Three of these gears roll between a driving pinion and a fixed ring, so we need 9,000 a year. Take the gear's own axis and mid-plane as datum.

The pinion's axis is 13.7 away. It has 9 teeth, module 0.6, 20°, right-hand helix 11°, shift +0.70. The ring shares the pinion's axis and has 81 teeth with tips at Ø48. Leave 0.012 of play toward the pinion. Neighbouring gears have their centres 23.7 apart.

The gear turns on a hard Ø8 pin with 13 loose needles, Ø2.5 x 9.8, that run directly in it. A Ø16 washer lies on each side; the washers' inner faces are 10.28 apart.

Each mesh carries 267 N at rated torque and twice that at peak. The gear turns on its pin at up to 1,400 rpm, in grease, both ways.

The bore is a bearing race and the rim a gear, so both need hard surfaces over a tough core. That means 16MnCr5, hobbed and case hardened, with the bore and faces ground afterwards.

I choose 35 teeth. With 36, the pinion's large shift would force about -0.8 on this gear; with 35, -0.25 is enough. The tips come to Ø22.3, which clears the next planet by 1.4 mm. The helix is left-handed to match the pinion, and the teeth are 0.012 mm thinner for the play.

The bore is Ø13.003: the pin, two needles and 0.003 mm of running clearance. It leaves a rim of 3.3 mm under the tooth roots. The gear is 10 mm wide, which gives it 0.28 mm of end play and keeps the 9.8 mm needles inside. Chamfers of 0.3 mm on tooth ends and bore mouths ease assembly and remove sharp hard edges.

CAD program (build123d, mm):

```python
"""Planet gear. Its ground bore is the needles' outer race. Origin on the axis in one end face; the mid-plane is at z = 5"""

import math
from build123d import *

LEAD = 0.3  # lead-in on bores and shaft ends
MODULE, PRESSURE_ANGLE, HELIX = 0.6, 20, 11
PLANET_TEETH = 35
PLANET_SHIFT = -0.25
FACE_MODULE = MODULE / math.cos(math.radians(HELIX))
FACE_PRESSURE = math.atan(math.tan(math.radians(PRESSURE_ANGLE)) / math.cos(math.radians(HELIX)))


def involute(angle):
    return math.tan(angle) - angle


PLANET_TIP_D = FACE_MODULE * PLANET_TEETH + 2 * MODULE * (1 + PLANET_SHIFT)
PLANET_ROOT_D = PLANET_TIP_D - 4.5 * MODULE
ROOT_FILLET = 0.3 * MODULE
TOOTH_CHAMFER = 0.3
SUN_BACKLASH = 0.012
PLANET_W = 10
PIN_D = 8
NEEDLE_D = 2.5
NEEDLE_PLAY = 0.003  # running clearance; pins and needles are sorted to each bore
PLANET_BORE_D = PIN_D + 2 * NEEDLE_D + NEEDLE_PLAY


def half_section(*corners):
    """Half of a turned section, from (diameter, z) corners."""
    with BuildSketch(Plane.XZ) as section:
        with BuildLine():
            Polyline(*[(d / 2, z) for d, z in corners], close=True)
        make_face()
    return section.sketch


def polar(r, degrees):
    return r * math.cos(math.radians(degrees)), r * math.sin(math.radians(degrees))


def helix_lead(teeth):
    return math.pi * FACE_MODULE * teeth / math.tan(math.radians(HELIX))


def half_tooth(teeth, shift, d, thinned=0):
    """Half the angle, in degrees, that an involute tooth spans at diameter d."""
    pitch_d = FACE_MODULE * teeth
    at_d = math.acos(min(1, pitch_d * math.cos(FACE_PRESSURE) / d))
    on_pitch_circle = (math.pi / 2 + 2 * shift * math.tan(math.radians(PRESSURE_ANGLE))) / teeth - thinned / pitch_d
    return math.degrees(on_pitch_circle + involute(FACE_PRESSURE) - involute(at_d))


def helical_gear(teeth, shift, root_d, tip_d, hand, z_from, z_to, z_mesh, thinned=0, root_r=ROOT_FILLET):
    """A toothed cylinder with a tooth on +X at z_mesh; hand is 1 for right and -1 for left."""
    twist = hand * 360 / helix_lead(teeth)
    flank = [root_d + (tip_d - root_d) * k / 7 for k in range(8)]
    spans = [(d / 2, half_tooth(teeth, shift, d, thinned)) for d in flank]
    with BuildSketch(Plane.XY.offset(z_from), mode=Mode.PRIVATE) as outline:
        with BuildLine():
            for tooth in range(teeth):
                middle = 360 * tooth / teeth + twist * (z_from - z_mesh)
                rising = [polar(r, middle - span) for r, span in spans]
                falling = [polar(r, middle + span) for r, span in reversed(spans)]
                Spline(*rising)
                ThreePointArc(rising[-1], polar(tip_d / 2, middle), falling[0])
                Spline(*falling)
                ThreePointArc(falling[-1], polar(root_d / 2, middle + 180 / teeth), polar(root_d / 2, middle + 360 / teeth - spans[0][1]))
        make_face()
        if root_r:
            fillet([corner for corner in outline.vertices() if math.hypot(corner.X, corner.Y) < root_d / 2 + 0.01], root_r)
    return Solid.extrude_linear_with_rotation(outline.sketch.face(), (0, 0, z_from), (0, 0, z_to - z_from), twist * (z_to - z_from))


inside, outside = PLANET_TIP_D - 2 * TOOTH_CHAMFER, PLANET_TIP_D + 2 * TOOTH_CHAMFER
with BuildPart() as planet:
    add(helical_gear(PLANET_TEETH, PLANET_SHIFT, PLANET_ROOT_D, PLANET_TIP_D, -1, 0, PLANET_W, PLANET_W / 2, SUN_BACKLASH))
    for face, inward in ((0, 1), (PLANET_W, -1)):
        revolve(half_section((inside, face), (outside, face), (outside, face + 2 * inward * TOOTH_CHAMFER)), Axis.Z, mode=Mode.SUBTRACT)
    mouth = PLANET_BORE_D + 2 * LEAD
    revolve(half_section((0, 0), (mouth, 0), (PLANET_BORE_D, LEAD), (PLANET_BORE_D, PLANET_W - LEAD), (mouth, PLANET_W), (0, PLANET_W)), Axis.Z, mode=Mode.SUBTRACT)

result = planet.part
```
